- Surrounds the propeller of a diver's thruster and guides water into it.
- Datum: the shoulder under the motor housing, on the shaft's axis; distances run down from it.
- The housing's neck below the shoulder is 28 mm across and 16 mm long, with three M3 threads, evenly spaced, 4 mm down.
- Propeller: 92 mm across, blades centred 43 mm down, hub from 18 mm down. The shaft ends 63 mm down.
- Water enters from above and leaves downward.
- The leg's moving parts pass 63 mm from the axis.
- Load: up to half of the 65 N thrust, plus knocks against rocks and ladders.
- Sea water, rinsed after each dive.
- 40 a year.

The ring must run true to the propeller, or the blades touch. So I turn hub and ring as one bell from 6061-T6, and then mill three windows that leave the struts. No joint can shift.

The hub's bore is 28.06 mm, a close fit on the neck. The throat is 94 mm, which leaves 1 mm at the blade tips. The ring runs from 28 to 65 mm down and so covers the blades and the shaft's end. At 110 mm across it clears the leg by 8 mm.

The struts are 4.5 mm wide. At the hub each is about 10 mm high and takes 33/3 = 11 N at 30 mm, about 4 MPa, so knocks matter more than thrust. The cutters leave a gusset at both ends of each strut.

A conical cutter flares the inlet between the struts. Three countersunk M3 screws hold the hub, each midway between two struts, where a driver reaches it.

The model, in FreeCAD:

```python
"""Duct. Turned as a bell; three windows leave the struts, and the inlet flares between them.

z runs up the shaft's axis; the shoulder under the motor housing lies at z = -1.
"""

import math
import FreeCAD as App
import Part
from FreeCAD import Vector

CLEAR = {3: 3.4, 4: 4.5, 5: 5.5}  # ISO 273 medium
SUNK_HEAD = {3: (6.72, 2), 4: (8.96, 2.5), 5: (11.2, 3)}  # ISO 10642: across, key
LEAD_IN = 0.4
HUB_D = 34
HUB_TOP = -1
NECK_D = 28
NECK_END = -17
NECK_HOLE_Z = -5
RADIAL_HOLES, RADIAL_SINK = (15, 135, 255), 0.3
PROP_D = 92
DUCT_D, DUCT_TOP, DUCT_END, DUCT_END_D, DUCT_LIP, TIP_GAP = 110, -29, -66, 98, 3, 1
DUCT_RIM, HUB_PLAY = 3.5, 0.06
STRUTS, STRUT_ANGLE, STRUT_W, STRUT_ROOT, STRUT_FOOT = 3, -45, 4.5, -6.5, -33  # the top of a strut at the hub, its underside at the ring
WINDOW_R, FLARE, FLARE_TOOL_D, FLARE_CLEAR = 5.5, 30, 20, 14  # the cutters leave a gusset at each end of a strut
ORIGIN, UP = Vector(0, 0, 0), Vector(0, 0, 1)


def polar(r, angle):
    return r * math.cos(math.radians(angle)), r * math.sin(math.radians(angle))


def rounded_corners(corners):
    """For each corner (x, z) or (x, z, radius) of a closed polygon: where its arc starts, its middle and its end."""
    points, arcs = [Vector(c[0], 0, c[1]) for c in corners], []
    for k, (corner, p) in enumerate(zip(corners, points)):
        r = corner[2] if len(corner) > 2 else 0
        back, on = (points[k - 1] - p).normalize(), (points[(k + 1) % len(points)] - p).normalize()
        half = back.getAngle(on) / 2
        arcs.append((p + back * (r / math.tan(half)), p + (back + on).normalize() * (r / math.sin(half) - r), p + on * (r / math.tan(half))) if r else (p, p, p))
    return arcs


def outline(corners):
    """A face in the xz plane, of straight sides with rounded corners."""
    arcs, edges = rounded_corners(corners), []
    for (start, middle, end), (following, _, _) in zip(arcs, arcs[1:] + arcs[:1]):
        if (end - start).Length > 1e-6:
            edges.append(Part.Arc(start, middle, end).toShape())
        if (following - end).Length > 1e-6:
            edges.append(Part.LineSegment(end, following).toShape())
    return Part.Face(Part.Wire(edges))


def hole(d, depth, point, normal):
    """Goes in against the normal of the face."""
    return Part.makeCylinder(d / 2, depth, point, normal * -1)


def countersink(d, point, normal):
    return Part.makeCone(d / 2, 0, d / 2, point, normal * -1)


def screw_places(d, z):
    """For the three radial screws."""
    return [(Vector(*polar(d / 2, a), z), Vector(*polar(1, a), 0)) for a in RADIAL_HOLES]


DUCT_THROAT, DUCT_MOUTH, HUB_BORE_R = PROP_D / 2 + TIP_GAP, DUCT_D / 2 - DUCT_RIM, (NECK_D + HUB_PLAY) / 2
DUCT_OUTSIDE = [(DUCT_END_D / 2 - 0.5, DUCT_END), (DUCT_END_D / 2, DUCT_END + 0.5), (DUCT_D / 2 - 2, DUCT_TOP - DUCT_LIP - 1), (DUCT_D / 2, DUCT_TOP - DUCT_LIP, 1), (DUCT_D / 2, DUCT_TOP - 0.6)]
DUCT_ABOVE = [(HUB_D / 2 - 0.3, HUB_TOP), (HUB_D / 2, HUB_TOP - 0.3), (HUB_D / 2, STRUT_ROOT), (DUCT_MOUTH - 0.5, DUCT_TOP), (DUCT_D / 2 - 0.6, DUCT_TOP)]
DUCT_INSIDE = [(DUCT_THROAT + 0.5, DUCT_END), (DUCT_THROAT, DUCT_END + 0.5), (DUCT_THROAT, STRUT_FOOT), (HUB_D / 2, NECK_END), (HUB_BORE_R, NECK_END), (HUB_BORE_R, HUB_TOP)]
WINDOW_ANGLES = [STRUT_ANGLE + (k + 0.5) * 360 / STRUTS for k in range(STRUTS)]
FLARE_R, FLARE_SPAN = DUCT_THROAT - 1, 180 / STRUTS - FLARE_CLEAR  # the way of the conical cutter's point, to each side of a window's middle
FLARE_Z = DUCT_TOP - (DUCT_MOUTH - FLARE_R) / math.tan(math.radians(FLARE))


def duct_window(middle):
    foot = STRUT_FOOT - 1

    def across(r):
        """Along the radius r, from one strut's side to the next."""
        half = 180 / STRUTS - math.degrees(math.asin(STRUT_W / 2 / r))
        return [Vector(*polar(r, middle + a), foot) for a in (-half, 0, half)]

    outer, inner = across(DUCT_THROAT), across(HUB_D / 2)
    profile = Part.Wire([
        Part.Arc(*outer).toShape(),
        Part.LineSegment(outer[2], inner[2]).toShape(),
        Part.Arc(inner[2], inner[1], inner[0]).toShape(),
        Part.LineSegment(inner[0], outer[0]).toShape(),
    ])
    window = Part.Face(profile).extrude(Vector(0, 0, HUB_TOP - foot))
    return window.makeFillet(WINDOW_R, [e for e in window.Edges if e.BoundBox.ZLength > 1])


def flare_cutter(middle):
    """The way of a conical cutter along an arc, with half a cone at each end."""
    high = FLARE_TOOL_D / 2 / math.tan(math.radians(FLARE))
    low_r, top_r = math.tan(math.radians(FLARE)), FLARE_TOOL_D / 2
    low, top = FLARE_Z + 1, FLARE_Z + high
    section = outline([(FLARE_R - low_r, low), (FLARE_R + low_r, low), (FLARE_R + top_r, top), (FLARE_R - top_r, top)])
    sweep = section.revolve(ORIGIN, UP, 2 * FLARE_SPAN)
    point = Vector(FLARE_R, 0, low)
    start = Part.makeCone(low_r, top_r, high - 1, point, UP, 180)
    end = start.copy()
    start.rotate(point, UP, 180)
    end.rotate(ORIGIN, UP, 2 * FLARE_SPAN)
    cutter = sweep.multiFuse([start, end]).removeSplitter()
    cutter.rotate(ORIGIN, UP, middle - FLARE_SPAN)
    return cutter


duct = outline(DUCT_OUTSIDE + DUCT_ABOVE[::-1] + DUCT_INSIDE[::-1]).revolve(ORIGIN, UP, 360)
duct = duct.cut(countersink(2 * (HUB_BORE_R + LEAD_IN), Vector(0, 0, HUB_TOP), UP))
for middle in WINDOW_ANGLES:
    duct = duct.cut(duct_window(middle))
duct = duct.removeSplitter()
for middle in WINDOW_ANGLES:
    duct = duct.cut(flare_cutter(middle))
for point, normal in screw_places(HUB_D, NECK_HOLE_Z):
    duct = duct.cut(hole(CLEAR[3], HUB_D / 4, point, normal))
    duct = duct.cut(countersink(SUNK_HEAD[3][0] + 2 * RADIAL_SINK, point, normal))

result = duct.removeSplitter()
Part.show(result)
```
